- Turning output of a robot's wrist joint: takes torque from the reducer to the next link, and can be parted from that link for repairs.
- Datum: the face that meets the next link, z = 0; z runs toward the reducer.
- Reducer: Ø70 ring with its face at z = 6.5; twelve M3 × 16 screws on a 62 mm circle, put in from the link's side.
- Next link: face Ø52 to Ø74, bore 52. Two 4 mm dowels stand 5 mm out of it on the 62 mm circle, at 15° and 165°; their distance scatters by ±0.05 mm.
- A V-clamp grips a Ø74 lip here: 15° flank, 2.2 mm from the face at Ø70.4. Its cheek reaches in to Ø71, and back to 3.3 mm from the face. It presses the faces with 25 kN.
- A Ø15 cable tube, 13 mm inside, is carried on the axis.
- 107 Nm repeated, 191 Nm momentary.
- 1,800 a year.

Friction under the clamp carries 25 kN × 0.15 × 31.5 mm = 118 Nm, which covers the repeated 107. At 191 Nm the dowels take the rest: 73 / 0.06 = 1.2 kN on each. Two round holes would jam on dowels that scatter by 0.05 mm, so the first hole is reamed and the second is a slot along the line between them, 4.02 mm wide, with 0.25 mm of travel each way. The pilot, 51.9 mm across, has 0.1 mm of play and leaves the locating to the dowels. It is 4 mm long and they stand out 5 mm, so they enter first, and the flange must be lined up on them.

Everything else is round, so it is turned, then drilled and slot-milled. I choose 7075-T6 for the thin places: between each screw head's counterbore and the clamp's groove only 0.95 mm remains.

On the reducer's side a rim 2 mm high centres the flange on the 70 mm ring. The cable tube is bonded into a 15.03 mm seat and stands on a lip 1.5 mm thick.

The model, in FreeCAD:

```python
"""Wrist output flange."""

import math
import FreeCAD as App
import Part
from FreeCAD import Vector

FIT = 0.05  # play of the rim round the reducer's ring, added to the rim's bore
BOND = 0.06
SEAT_PLAY = 0.03
LEAD_IN = 0.5
CLEARANCE = {2: 2.4, 2.5: 2.9, 3: 3.4, 4: 4.5, 5: 5.5, 6: 6.6, 10: 11}
COUNTERBORE = {2.5: 5, 3: 6.5, 4: 8, 5: 10, 6: 11}

tube = (15, 13)
FLANK = 15
SEAM_PILOT = 4
LIP_EDGE = 0.2
SLOT_PLAY, SLOT_TRAVEL = 0.02, 0.25  # of a seam's second dowel in its slot: across, and along to each side
SEAM_PLAY = 0.1
PILOT = 2

seam = 7
throat, waist, lip, lip_root = 52, 70.4, 74, 2.2
pin = (4, 12)
screws, screw = 12, 3
flange = 6.5
spline, spline_circle = 70, 62

UP = Vector(0, 0, 1)


def tan(a):
    return math.tan(math.radians(a))


def around(circle, count, start=0, z=0):
    """Places on a bolt circle."""
    angles = [math.radians(start + 360 * i / count) for i in range(count)]
    return [Vector(circle / 2 * math.cos(a), circle / 2 * math.sin(a), z) for a in angles]


def half_section(*corners):
    """The half section of a turned piece, from corners (diameter, z); a third number chamfers the corner, or rounds it if negative."""
    points = [Vector(c[0] / 2, 0, c[1]) for c in corners]
    sizes = [c[2] if len(c) == 3 else 0 for c in corners]
    ends = []
    for i, p in enumerate(points):
        a = p + (points[i - 1] - p).normalize() * abs(sizes[i])
        b = p + (points[(i + 1) % len(points)] - p).normalize() * abs(sizes[i])
        ends.append((a, b))
    edges = []
    for i, (a, b) in enumerate(ends):
        edges.append(Part.LineSegment(ends[i - 1][1], a).toShape())
        if sizes[i] > 0:
            edges.append(Part.LineSegment(a, b).toShape())
        elif sizes[i] < 0:  # only square corners are rounded
            centre = a + b - points[i]
            middle = centre + (points[i] - centre).normalize() * abs(sizes[i])
            edges.append(Part.Arc(a, middle, b).toShape())
    return Part.Face(Part.Wire(edges))


def turned(*corners):
    return half_section(*corners).revolve(Vector(0, 0, 0), UP, 360)


def flank_height(d):
    """From the mating face to the flank of a lip, at a diameter."""
    return lip_root - (d - waist) / 2 * tan(FLANK)


def lip_groove():
    """The groove behind a lip, for the clamp's cheek; the lip lies on the +z side of its face."""
    return turned((waist, lip_root), (lip + 1, flank_height(lip + 1)), (lip + 1, seam / 2), (waist, seam / 2))


def pin_places():
    """Two dowels that don't stand opposite each other, so a seam goes together one way only."""
    return [around(spline_circle, 1, angle)[0] for angle in (180 / screws, 180 - 180 / screws)]


def pin_slot(width, depth, spot):
    """The first dowel enters a reamed hole, and the second a slot that points at it: the flanks clock the seam, and the dowels' distance may scatter."""
    r, t = width / 2, SLOT_TRAVEL
    a, b = spot + Vector(-t, -r, 0), spot + Vector(t, -r, 0)
    c, d = spot + Vector(t, r, 0), spot + Vector(-t, r, 0)
    outline = Part.Wire([
        Part.LineSegment(a, b).toShape(),
        Part.Arc(b, spot + Vector(t + r, 0, 0), c).toShape(),
        Part.LineSegment(c, d).toShape(),
        Part.Arc(d, spot + Vector(-t - r, 0, 0), a).toShape(),
    ])
    return Part.Face(outline).extrude(UP * depth)


TUBE_STOP = 1.5


def flange_holes():
    holes = []
    for spot in around(spline_circle, screws, z=-1):
        holes.append(Part.makeCylinder(CLEARANCE[screw] / 2, flange + 1.5, spot))
        holes.append(Part.makeCylinder(COUNTERBORE[screw] / 2, screw + 1.5, spot))
    holes.append(Part.makeCylinder(pin[0] / 2, flange + 2, pin_places()[0] - UP))
    return holes


def flange_slot():
    return pin_slot(pin[0] + SLOT_PLAY, flange + 0.5, pin_places()[1])


def flange_blank():
    (outside, inside), pilot, collar = tube, throat - SEAM_PLAY, flange + PILOT
    seat, recess = outside - SEAT_PLAY + BOND, throat - 2 * SEAM_PILOT
    return turned((recess, -SEAM_PILOT, LEAD_IN), (pilot, -SEAM_PILOT, LEAD_IN), (pilot, 0), (lip, 0, LIP_EDGE), (lip, collar, 0.3), (spline + FIT, collar, 0.3), (spline + FIT, flange),
                  (seat, flange, LEAD_IN), (seat, TUBE_STOP), (inside, TUBE_STOP), (inside, 0, 0.3), (recess, 0, -1))


part = flange_blank()
part = part.cut(lip_groove())
for hole in flange_holes():
    part = part.cut(hole)
part = part.cut(flange_slot())

result = part
Part.show(result)
```
